Each drive wheel of a floor robot runs on its own short axle, turned by a gearbox behind it. Two per robot, 600 a year.

Distances run outward from the inboard face of the inner bearing.
- Two 6005 bearings (25 × 47 × 12 mm) at 0 to 12 and 28 to 40 mm, with one spacer ring between their inner rings and one between their outer rings. The wheel's load turns relative to their inner rings.
- Gearbox shaft: 14 mm k6, standing out of the gearbox's face at -6 mm and ending at 23 mm, with a 5 mm key to DIN 6885, 22 mm long.
- Shaft seal for 30 mm, from 43 to 50 mm. The bearing housing ends at 51 mm.
- Wheel: mounting face at 61 mm, 40 mm centring bore at least 6 mm deep, four M8 × 16 screws on a 56 mm circle through an 8 mm web.
- Wheel centre at 47 mm, tyre radius 100 mm.
- Loads: 1,025 N upright, 500 N sideways at the floor, 35 N m peak torque.
- Wash water outside the seal.

The highest bending is at the outer bearing: 1,025 N × 13 mm plus 500 N × 100 mm, or 63 N m. The hollow section there, 25 mm outside and 20 mm inside, sees 70 MPa. C45 carries that easily, and it also suits the key, which presses with 35 N m / 7 mm = 5,000 N on 22 × 2 mm, or 114 MPa.

I turn it from a billet. Bearing seats, seal land and bore come from one chucking, so they run true to each other. The seats are 25.015 mm, a press fit, because the load would make loose rings creep. The 30 mm seal land is also the outer bearing's shoulder, and a circlip groove at the inner end holds the pair.

Beyond the gearbox shaft the bore opens to 20 mm, so that the broach runs out freely. The keyway's floor is 9.3 mm from the centre, but its corners are at √(9.3² + 2.5²) = 9.63 mm: 0.13 mm outside the radius of a 19 mm bore, and 0.37 mm inside that of this one. A 72 mm flange, 8 mm thick, takes the wheel's M8 threads, and a spigot centres the wheel. Zinc plating protects what stands outside the seal.

The model, in CadQuery:

```python
"""Axle. It lies along z, which runs outward; the inboard face of the inner bearing is at z = 183."""

import cadquery as cq

BEARING = (25, 47, 12)  # 6005
BEARING_SEAT = BEARING[0] + 0.015  # k6: the inner rings turn under the wheel's load
BEARING_X, BEARING_GAP = 183, 16
BEARING_END = BEARING_X + 2 * BEARING[2] + BEARING_GAP
PILOT_D = 40
AXLE_START, AXLE_FLANGE_X, WHEEL_FACE_X, AXLE_END, SEAL_D, AXLE_FLANGE_D, WHEEL_PCD = 179, 236, 244, 249, 30, 72, 56
GEAR_SHAFT, GEAR_SHAFT_END, KEY_W, KEY_OUT = 14, 206, 5, 2.3  # DIN 6885
SHAFT_GROOVE = (23.9, 1.3)


def turned(profile):
    """Revolves a profile of (diameter, z) about z."""
    return cq.Workplane("XZ").polyline([(d / 2, z) for d, z in profile]).close().revolve(360, (0, 0), (0, 1))


def axle_outside():
    d = BEARING_SEAT
    return [(d - 2, AXLE_START), (d, AXLE_START + 1), (d, BEARING_END), (SEAL_D - 1.5, BEARING_END), (SEAL_D, BEARING_END + 2), (SEAL_D, AXLE_FLANGE_X),
            (AXLE_FLANGE_D - 1, AXLE_FLANGE_X), (AXLE_FLANGE_D, AXLE_FLANGE_X + 0.5), (AXLE_FLANGE_D, WHEEL_FACE_X - 0.5), (AXLE_FLANGE_D - 1, WHEEL_FACE_X),
            (PILOT_D - 0.05, WHEEL_FACE_X), (PILOT_D - 0.05, AXLE_END - 1), (PILOT_D - 2, AXLE_END)]


def axle_inside():
    # 20 mm clears the keyway's corners, so that the broach runs out
    return [(20, AXLE_END), (20, GEAR_SHAFT_END + 3), (GEAR_SHAFT, GEAR_SHAFT_END + 3), (GEAR_SHAFT, AXLE_START + 0.5), (GEAR_SHAFT + 1, AXLE_START)]


groove = (
    cq.Workplane("XY", origin=(0, 0, BEARING_X - SHAFT_GROOVE[1]))
    .circle((BEARING[0] + 1) / 2)
    .circle(SHAFT_GROOVE[0] / 2)
    .extrude(SHAFT_GROOVE[1])
)

keyway = cq.Workplane("XY", origin=(0, 0, AXLE_START)).box(
    GEAR_SHAFT / 2 + KEY_OUT, KEY_W, GEAR_SHAFT_END + 3 - AXLE_START, centered=(False, True, False)
)

wheel_bolts = (
    cq.Workplane("XY", origin=(0, 0, AXLE_FLANGE_X - 1))
    .polarArray(WHEEL_PCD / 2, 45, 360, 4)
    .circle(8 / 2)
    .extrude(WHEEL_FACE_X - AXLE_FLANGE_X + 2)
)

result = turned(axle_outside() + axle_inside()).cut(groove).cut(keyway).cut(wheel_bolts)
```
